Under a wafer cradle this deck separates bare wafers from the drives below and lets clean air fall through; 24 are made a year. From the axis of a pusher whose 276 x 176 mm head moves up through it, steel tubes carry the deck at x = -484 to -434, at x = 231 to 281 and, along the back, at y = 327 to 377; the first two have M4 threaded holes at x = -471 and x = 240, y = -210 and y = 290, up to 0.6 mm out of place; the outer skin ends at x = -486, the next deck starts at x = 257, and there is room from y = -338 to 379. A stand 110 mm wide rises through it at y = 203 to 225, two motor cables with their plugs come up at (-214, 200), and an M12 x 1 sensor has to look up at (60, -118).

Bare wafers stand above, so the deck is unpainted 304, brushed, with nothing to flake. It lies flat on its tubes, so 2 mm sheet cut by laser does without folds. It fills the room: 741 x 716 mm, with a 2 mm seam to the next deck.

Rows of slots, 50 x 10 at a pitch of 65 x 28, let the air through. Only the last row, at y = 338 to 348, lies on the back tube and passes none; it must be left out. They keep at least 26 mm off the rim, and clear of the openings and the holes for cables and sensor, so that solid metal remains there.

The pusher's opening is 286 x 190, which leaves 5 and 7 mm round the head. The stand's is 116 x 30. Both have 4 mm corner radii. The cables pass a 48 mm hole, which takes a rubber grommet and lets the plugs through. The sensor screws straight into a thread tapped in the sheet, so it needs no bracket.

Four M4 screws hold the deck, in 5.2 mm holes that take up the frame's error.

CAD program (build123d, mm):

```python
"""Cradle deck. Its underside is z = 0, and the pusher's axis lies at x = -1406, y = 1240."""

from collections import namedtuple
from build123d import *

DEPTH = 900
TUBE = 50
SHEET, PLATE = 1.5, 2  # panels; guards, decks and roofs
BAY_POST = -1890  # left face of the posts between control bay and stocker
WAFER_T = 0.775
WAFERS = 25
SLOT_PITCH = 10
PORT_W = 1295
PORT_X = -PORT_W / 2
PORT_PITCH = 505
PORTS = (PORT_X - PORT_PITCH / 2, PORT_X + PORT_PITCH / 2)
COLUMNS = (PORTS[0] - PORT_PITCH, *PORTS)
OPENER_X = COLUMNS[1]
REAR_FRONT = DEPTH + SHEET
REAR_DEPTH = 715
REAR_TOP = 993
REAR_BACK = REAR_FRONT + REAR_DEPTH
HAND_Y, HAND_REACH = 1240, 506  # the batch hand's axis, and the wafers' distance from it when out
CRADLE_X = OPENER_X - HAND_REACH
SPINE_Y = 1375
BUTTON = "ISO7380"
SUNK = "ISO10642"
CLEARANCE = {3: 3.4, 4: 4.5, 5: 5.5, 6: 6.6, 8: 9, 10: 11, 12: 13.5}
CAP_HEAD = {3: 5.5, 4: 7, 5: 8.5, 6: 10, 8: 13, 10: 16}
SKIN_HOLE = 5.2  # for M4 in large sheets, whose holes stray by 0.6 from those of a welded frame
GROMMET_HOLE = 48
Screws = namedtuple("Screws", "kind m length grip seats sink hole", defaults=(0, 0))
UP, DOWN, LEFT, RIGHT, FRONT, BACK = (0, 0, 1), (0, 0, -1), (-1, 0, 0), (1, 0, 0), (0, -1, 0), (0, 1, 0)
ACROSS = {UP: RIGHT, DOWN: RIGHT, FRONT: RIGHT, BACK: LEFT, RIGHT: BACK, LEFT: FRONT}
ABOVE, BELOW = (Align.CENTER, Align.CENTER, Align.MIN), (Align.CENTER, Align.CENTER, Align.MAX)
HERE, CUT = Location(), Mode.SUBTRACT


def several(value):
    return value if isinstance(value, (list, tuple, range)) else [value]


def both(half, middle=0):
    return (middle - half, middle + half)


def spaced(count, pitch, middle=0):
    return [middle + pitch * (k - (count - 1) / 2) for k in range(count)]


def seat(x, y, z, out=UP, along=None):
    """A place on a face, its z pointing out of that face."""
    return Location(Plane((x, y, z), along or ACROSS[out], out))


def grid(xs, ys, zs, out=UP, along=None):
    return [seat(x, y, z, out, along) for x in several(xs) for y in several(ys) for z in several(zs)]


def spots(points, z=0, out=UP):
    return [seat(x, y, z, out) for x, y in points]


def spread(frames, places):
    return [frame * place for frame in several(frames) for place in several(places)]


def point(place):
    return [round(v, 4) for v in place.position]


def heading(place, way=UP):
    return [round(v, 6) for v in (place * Pos(*way)).position - place.position]


def boss(d, z0, z1, at=HERE, mode=Mode.ADD):
    with Locations(*spread(at, Pos(0, 0, z0))):
        Cylinder(d / 2, z1 - z0, align=ABOVE, mode=mode)


def bore(d, z0, z1, at=HERE):
    boss(d, z0, z1, at, CUT)


def pad(sketch, z0, z1, at=HERE, mode=Mode.ADD):
    """Extrudes a sketch from z0 to z1 of each place."""
    for place in several(at):
        extrude(place * Pos(0, 0, z0) * sketch, z1 - z0, dir=heading(place), mode=mode)


def pocket(sketch, z0, z1, at=HERE):
    pad(sketch, z0, z1, at, CUT)


def clear(screws, at=HERE):
    """Clearance holes for a set of screws, counterbored or countersunk as their heads need."""
    seats, d = spread(at, screws.seats), screws.hole or CLEARANCE[screws.m]
    bore(d, -screws.grip, 0, seats)
    if screws.sink:
        bore(CAP_HEAD[screws.m] + 1, 0, screws.sink, seats)
    if screws.kind == SUNK:
        with Locations(*seats):
            Cone(d / 2, 1.12 * screws.m, 1.12 * screws.m - d / 2, align=BELOW, mode=CUT)


def oblong(xs, ys, radius=0):
    with BuildSketch() as shape:
        with Locations((sum(xs) / 2, sum(ys) / 2)):
            Rectangle(xs[1] - xs[0], ys[1] - ys[0])
        if radius:
            fillet(shape.vertices(), radius)
    return shape.sketch


def perforated(xs, ys, slot, pitch, margin, blank=()):
    """A sheet with a field of slots that keeps off the margin and off the blank areas (xs, ys)."""
    columns, rows = (spaced(int((b - a - 2 * margin - s) // p) + 1, p, (a + b) / 2) for (a, b), s, p in zip((xs, ys), slot, pitch))
    free = [(x, y) for x in columns for y in rows if not any(u[0] - slot[0] < x < u[1] + slot[0] and v[0] - slot[1] < y < v[1] + slot[1] for u, v in blank)]
    return Face(oblong(xs, ys).wire(), [Pos(x, y) * Wire.make_rect(*slot) for x, y in free])


Servo = namedtuple("Servo", "name square bolts m spigot flange shaft shaft_l key length grams")
SERVO_400 = Servo("AC servo motor 60 flange, 0.4 kW, 3000 rpm", 60, 70, 5, 50, 7.5, 14, 30, 5, 100, (1131, 169))
SERVO_200 = SERVO_400._replace(name="short AC servo motor 60 flange, 0.2 kW, 3000 rpm", length=70, grams=(700, 110))
Crossed = namedtuple("Crossed", "bore od width split count inner outer m sink grams")
CROSSED_35 = Crossed(35, 95, 15, 66, 8, 45, 83, 4, 4.4, (371, 249))


def table_at(slide):
    return slide.place * Pos(slide.drawn, 0, 0)


Actuator = namedtuple("Actuator", "place servo stroke drawn")
TABLE_L = 110
WING_TOP = 51
OVERRUN = 10  # travel beyond the outer columns
SENSOR_D = 12
HAND = Pos(OPENER_X, HAND_Y, 954)  # under the bearing that the hand turns on
HAND_COLUMN, HAND_AXIS = 55, 210  # HAND_AXIS: where the turning axis lies along the reach actuator, whose ends swing 10 clear of port plate and docking face
WORK_STROKE = 380  # of hand and pusher; their actuators overrun it at both ends
REACH_BED_T = 20
REACH = Actuator(HAND * Rot(0, 0, 180) * Pos(-HAND_AXIS, 0, CROSSED_35.width + HAND_COLUMN + REACH_BED_T), SERVO_200, stroke=WORK_STROKE + 2 * OVERRUN, drawn=TABLE_L / 2 + OVERRUN)
HEAD_T = 20  # plates with a gearbox on one side and a crossed roller bearing on the other
BLADE_FLOOR = 2
BLADE_SEAT = BLADE_FLOOR + 0.3
BLADE = Pos(HAND_REACH + HAND_AXIS - REACH.drawn - WORK_STROKE, 0, WING_TOP + 20)  # the lowest blade, on the wafers' axis, from the table
BLADES = [table_at(REACH) * BLADE * Pos(0, 0, SLOT_PITCH * k) for k in range(WAFERS)]
CRADLE = Pos(CRADLE_X, HAND_Y, round(BLADES[WAFERS // 2].position.Z + BLADE_SEAT + WAFER_T / 2, 1))  # the middle of the middle slot lies on the tilt axis
CHEEK_T = 10
CRADLE_BACK = 170
TRUNNION = 10
TILT = CRADLE * seat(0, CRADLE_BACK + CHEEK_T + TRUNNION + CROSSED_35.width, 0, FRONT)
ROD_L = 260
PUSHER_W = 176


def skin_screws(thick, seats):
    return Screws(BUTTON, 4, 8, thick, seats, hole=SKIN_HOLE)


REAR_LEFT, DECK_SEAMS = BAY_POST, both(250, OPENER_X)
REAR_DECK = Pos(0, 0, REAR_TOP)
DECK_X = ((REAR_LEFT - PLATE, DECK_SEAMS[0] - 1), (DECK_SEAMS[0] + 1, 0))
WAFER_SENSORS = spots([(CRADLE_X + 60, HAND_Y - 118), (OPENER_X - HAND_REACH + WORK_STROKE, HAND_Y - 118)], REAR_TOP)  # they look up through cradle and hand
REAR_DECK_SCREWS = skin_screws(PLATE, grid([x for a, b in DECK_X for x in (a + 15, b - 15)], (1030, 1530), REAR_TOP + PLATE))
DECK_GROMMETS = spots([(-1620, SPINE_Y + TUBE + 15), (-570, 1535)], REAR_TOP + PLATE)  # for the cables of tilt and hand reach
xs = DECK_X[0]
openings = [(both(ROD_L / 2 + 13, CRADLE_X), both(PUSHER_W / 2 + 7, HAND_Y)), (both(58, CRADLE_X), both(HEAD_T / 2 + 5, TILT.position.Y + HEAD_T / 2))]

plain = [(both(GROMMET_HOLE / 2, x), both(GROMMET_HOLE / 2, y)) for x, y, _ in map(point, DECK_GROMMETS + WAFER_SENSORS)]
with BuildPart() as deck:
    pad(perforated(xs, (REAR_FRONT + 1, REAR_BACK + PLATE), (50, 10), (65, 28), 26, [*openings, *plain]), 0, PLATE)
    bore(GROMMET_HOLE, -PLATE, 0, spread(REAR_DECK.inverse(), DECK_GROMMETS))
    bore(SENSOR_D, 0, PLATE, spread(REAR_DECK.inverse(), WAFER_SENSORS))
    for opening in openings:
        pocket(oblong(*opening, 4), 0, PLATE)
    clear(REAR_DECK_SCREWS, REAR_DECK.inverse())

result = deck.part
```
